One pin carries a whole log grapple: it joins the rotator's shaft to the socket on the grapple's frame.

- Socket: 85 mm outside, 50 mm inside, with a 22 mm cross hole.
- Shaft inside it: 49.5 mm, with a 22.25 mm cross hole in line.
- Load: 30.6 kN along the shaft and 900 N m of twist about it, with shocks.
- The pin must not work its way out, yet must come out in a yard with hammer and drift.
- Rain, mud and months without attention.
- 600 pins a year, each interchangeable with any socket.

Shear comes first. At each side of the shaft the pin carries 15.3 kN of load and 900 N m / 50 mm = 18 kN from the twist, together 23.6 kN. Over a 21.9 mm section that is 63 MPa. Bending is harder on it. Each socket wall holds the pin 33.75 mm from its middle, and each half of the shaft loads it 12.4 mm from there: 15.3 kN x 21.4 mm = 327 N m, or 317 MPa in the pin's middle. 42CrMo4, heat-treated to a yield point of 750 MPa, stands shocks of up to 2.3 times the load before the pin stays bent.

The diameter is ground to 21.9 mm, so the pin slides through both holes by hand, and it is zinc plated against rust. Chamfers of 2 mm help it find the shaft's hole.

To hold it, a 6 mm hole crosses the pin near each end for a spring pin, which a drift removes. The holes lie 44.1 mm from the middle. There the spring pins just touch the round socket beside its hole, so the pin hardly moves endways. A length of 110 mm leaves 7.9 mm of steel beyond each hole. Turning, cross-drilling and centreless grinding suit so plain a shape.

The part in CadQuery (millimetres):

```python
"""Cross pin."""

import cadquery as cq

RUN = 0.05  # taken off the pin's radius, so that it slides in
CROSS_D = 22
CROSS_L = 110
SPRING_PIN_D = 6
SPRING_PIN_X = 44.1

spring_pins = (
    cq.Workplane("XZ")
    .pushPoints([(0, -SPRING_PIN_X), (0, SPRING_PIN_X)])
    .circle(SPRING_PIN_D / 2)
    .extrude((CROSS_D + 2) / 2, both=True)
)

piece = (
    cq.Workplane("XY", origin=(0, 0, -CROSS_L / 2))
    .circle(CROSS_D / 2 - RUN)
    .extrude(CROSS_L)
    .edges("%CIRCLE")
    .chamfer(2)
    .cut(spring_pins)
)

result = piece
```
